A robot's endless track is a chain of identical links, 140 to a robot and 280,000 a year, each joined to the next by a steel pin 1.5 mm across and 31 mm long. Under its head, which is 2 mm across and 0.6 mm high, the pin is knurled for 3 mm. The drive sprocket has two rows of 15 teeth, 2 mm thick, centred 9.5 mm either side of the track's middle, with the pins on a 22.6 mm radius; the other wheels are 11 mm wide, run on the track's flat inner face and must not slip off sideways. Screw heads pass 23 mm from the middle. Each link must grip indoor floors, fold about 46 degrees inwards, and bear a 41 N pull and 31 N under a wheel.

Fifteen pins on that radius make the pitch 9.4 mm. At this number only moulding makes sense, and ABS is stiff enough to keep the pitch.

Three knuckles at one end fit between those of the next link. The pin is tight in one link (1.485 mm) and free in the other (1.7 mm). A press of 0.015 mm is less than a moulded hole's tolerance, so it is the knurl, biting into the outer knuckle, that keeps the pin from wandering out. The free hole sits 0.1 mm short, so that a taut track has the true pitch. The weakest place is beside the teeth's windows, where 9 mm of 1.8 mm web leads to the free knuckles: 41 N there is a mean of 2.5 MPa, even without the ribs. The pull runs along the pins' axes, 0.9 mm above the web's middle, and this bending adds 41 x 0.9 / (9 x 1.8² / 6) = 7.6 MPa. That makes 10 MPa, about a quarter of what ABS bears.

Two 2.8 mm windows let the teeth through. Between them, two tapered horns 5 mm tall stand 11.8 mm apart at the root and hold the wheels sideways.

A grouser that stands 3 mm above the tight hinge's axis bites the floor, and six ribs stiffen the 1.8 mm web behind it. Thin wings widen the link to 40 mm, 3 mm clear of the screw heads.

The model, in build123d:

```python
"""Track link. x across the track; the tight hinge at y = 0 under the grouser, the free one at y = PITCH; the tread faces +z."""

from build123d import *

SHEET = 2
PITCH = 9.4
LINK_W = 40
KNUCKLE_R = 1.8
HINGE_W = 31
KNUCKLES_FREE = [(-12, -7), (-2.3, 2.3), (7, 12)]  # across the link; the grouser's knuckles fill the rest
KNUCKLE_PLAY, KNUCKLE_ROOM = 0.2, 0.25
GROUSER_H, GROUSER_Y, GROUSER_DRAFT = 3, (-0.9, 2), 0.3
CHEVRONS_X, CHEVRON_W, CHEVRON_DEPTH, CHEVRON_ANGLE = (4.6, 13.6), 1, 0.3, 30
RIBS = [((1.2, 3.4), (1.4, 2.3)), ((6.2, 8.1), (7, 8.1)), ((10.9, 12.8), (10.9, 12))]  # across the link: at the grouser, at the free knuckle
RIB_H, SCOOP_R, SCOOP_AT = 2.9, 5, (6.2, 5.9)
WING_T, WING_GAP = 1.3, 1.3
TOOTH_WINDOW = 2.8
HORN_X, HORN_H, HORN_ROOT, HORN_TIP = 6.8, 5, (1.8, 4.2), (1.2, 2.4)
PIN_D = 1.5
PIN_TIGHT = PIN_D - 0.015
PIN_FREE = 1.7
FREE_HOLE_Y = PITCH - (PIN_FREE - PIN_D) / 2  # the pin bears on the hole's far wall, so that a taut track has the sprocket's pitch
POST_L = 17
DISC_X = (POST_L + SHEET) / 2  # middle of each disc, from the middle of the track

room = KNUCKLE_R + KNUCKLE_ROOM
back, front = GROUSER_Y
with BuildPart() as link:
    with BuildSketch():  # ribs, which widen toward the grouser
        for (a0, a1), (b0, b1) in RIBS:
            Polygon((a0, 0), (a1, 0), (a1, room), (b1, PITCH - room), (b1, PITCH), (b0, PITCH), (b0, PITCH - room), (a0, room), align=None)
        mirror(about=Plane.YZ)
    extrude(amount=RIB_H)
    with BuildSketch(Plane.YZ):  # their hollow back
        with Locations(SCOOP_AT):
            Circle(SCOOP_R)
        Polygon((PITCH - room, KNUCKLE_R - 0.7), (PITCH, KNUCKLE_R - 0.7), (PITCH, RIB_H), (PITCH - room, RIB_H), align=None)
    extrude(amount=HINGE_W / 2, both=True, mode=Mode.SUBTRACT)
    with BuildSketch(Plane.XY.offset(-KNUCKLE_R)):  # web, with a window for each row of teeth
        Rectangle(HINGE_W, PITCH - room, align=(Align.CENTER, Align.MIN))
        for x0, x1 in KNUCKLES_FREE:
            with Locations((x0, 0)):
                Rectangle(x1 - x0, PITCH, align=Align.MIN)
        with Locations((-DISC_X, 0), (DISC_X, 0)):
            Rectangle(TOOTH_WINDOW, PITCH, align=(Align.CENTER, Align.MIN), mode=Mode.SUBTRACT)
    extrude(amount=KNUCKLE_R)
    with BuildSketch(Plane.YZ):  # tight knuckles and grouser
        Circle(KNUCKLE_R)
        Polygon((back, 0), (front, 0), (front - GROUSER_DRAFT, GROUSER_H), (back + GROUSER_DRAFT, GROUSER_H), align=None)
    extrude(amount=HINGE_W / 2, both=True)
    for x0, x1 in KNUCKLES_FREE:
        with Locations(((x0 + x1) / 2, 0, 0)):  # room for the next link, under the grouser
            Box(x1 - x0 + 2 * KNUCKLE_PLAY, 2 * room, 2 * room, mode=Mode.SUBTRACT)
        with Locations(((x0 + x1) / 2, PITCH, 0)):
            Cylinder(KNUCKLE_R, x1 - x0, rotation=(0, 90, 0))
    with BuildSketch() as wings:
        with Locations(*[(k * (LINK_W + HINGE_W) / 4, PITCH / 2) for k in (-1, 1)]):
            Rectangle((LINK_W - HINGE_W) / 2, PITCH - 2 * WING_GAP)
        corners = wings.vertices().group_by(Axis.X)
        chamfer(corners[0] + corners[-1], 0.6)
    extrude(amount=-WING_T)
    for x in (-HORN_X, HORN_X):  # guide horns
        for z, size in ((-KNUCKLE_R, HORN_ROOT), (-KNUCKLE_R - HORN_H, HORN_TIP)):
            with BuildSketch(Plane.XY.offset(z)):
                with Locations((x, PITCH / 2)):
                    Rectangle(*size)
        loft(ruled=True)
    for k in (-1, 1):
        with Locations(*[(k * x, (back + front) / 2, GROUSER_H) for x in CHEVRONS_X]):
            Box(CHEVRON_W, 5, 2 * CHEVRON_DEPTH, rotation=(0, 0, k * CHEVRON_ANGLE), mode=Mode.SUBTRACT)
    for y, d in ((0, PIN_TIGHT), (FREE_HOLE_Y, PIN_FREE)):
        with Locations((0, y, 0)):
            Cylinder(d / 2, HINGE_W, rotation=(0, 90, 0), mode=Mode.SUBTRACT)

result = link.part
```
